This pinion sits on the 2 mm shaft of a servo motor, knurled to 2.04 mm over its last 2.8 mm, and drives a 79-tooth brass wheel (module 0.3, 20°, shift −0.4) at 79:13 with the axes 13.8 mm apart. From the end of the shaft downward, the wheel lies between 0.5 and 2.3 mm. The motor is fitted from below, so the pinion must pass up into a fixed bore of 5.7 mm that closes 0.5 mm beyond the shaft's end. It sees 27 mN m at stall and 13,600 rpm unloaded, reversing all the time, in grease; 10,000 a year.

The load is small, 0.027 / 0.00195 = 14 N at the teeth, but each tooth meets the wheel six times as often as the wheel's own teeth do. Steel against brass puts the hard material where the wear is. Tempered 42CrMo4 bar is strong enough as it comes, so no hardening follows the cutting to distort the small bore.

Thirteen teeth give the ratio. An outward shift of 0.4 of the module avoids undercut and leaves a 3.4 mm root circle, so there is 0.7 mm of steel round the 2 mm bore. The tips measure 4.74 mm, almost 0.5 mm clear all round in the fixed bore.

The teeth are 2.8 mm long, the full length of the knurl. They overlap the wheel by 0.5 mm at each side, so the motor's end play never shortens the mesh. Both mouths of the bore are chamfered for pressing on.

The model, in build123d:

```python
"""Motor pinion."""

import math
from build123d import *

BORE_EDGE = 0.15
MESH_1 = 0.3, 13, 79, 0.4, -0.4  # motor to gear 1
PRESSURE_ANGLE, BACKLASH = 20, 0.03
MOTOR_PINION_FACE = 2.8
MOTOR_SHAFT_D = 2
ON = Align.CENTER, Align.CENTER, Align.MIN
UNDER = Align.CENTER, Align.CENTER, Align.MAX


def pinion_of(mesh):
    return mesh[0], mesh[1], mesh[3]


def tip_d(module, teeth, shift):
    return module * (teeth + 2 + 2 * shift)


def polar(radius, angle):
    return radius * math.cos(angle), radius * math.sin(angle)


def gear_outline(module, teeth, shift):
    """Involute teeth with round roots; one tooth points to +x."""
    alpha = math.radians(PRESSURE_ANGLE)
    base, tip = module * teeth / 2 * math.cos(alpha), tip_d(module, teeth, shift) / 2
    root, foot = tip - 2.25 * module, tip - 2.02 * module

    def half_tooth(radius):
        roll = math.acos(min(base / radius, 1))
        on_pitch = (math.pi / 2 + 2 * shift * math.tan(alpha) - BACKLASH / module) / teeth
        return on_pitch + math.tan(alpha) - alpha - math.tan(roll) + roll

    radii = [foot + (tip - foot) * k / 5 for k in range(6)]
    step = 2 * math.pi / teeth
    with BuildSketch() as outline:
        with BuildLine():
            for at in (k * step for k in range(teeth)):
                rising = [polar(r, at - half_tooth(r)) for r in radii]
                falling = [polar(r, at + half_tooth(r)) for r in reversed(radii)]
                Spline(rising)
                ThreePointArc(rising[-1], polar(tip, at), falling[0])
                Spline(falling)
                ThreePointArc(falling[-1], polar(root, at + step / 2), polar(foot, at + step - half_tooth(foot)))
        make_face()
    return outline.sketch


def pin_bore(d, length):
    """A through bore with both mouths chamfered."""
    with BuildPart() as bore:
        Cylinder(d / 2, length, align=ON)
        Cone(d / 2 + BORE_EDGE, d / 2, BORE_EDGE, align=ON)
        with Locations((0, 0, length)):
            Cone(d / 2, d / 2 + BORE_EDGE, BORE_EDGE, align=UNDER)
    return bore.part


with BuildPart() as pinion:
    extrude(gear_outline(*pinion_of(MESH_1)), amount=MOTOR_PINION_FACE)
    add(pin_bore(MOTOR_SHAFT_D, MOTOR_PINION_FACE), mode=Mode.SUBTRACT)

result = pinion.part
```
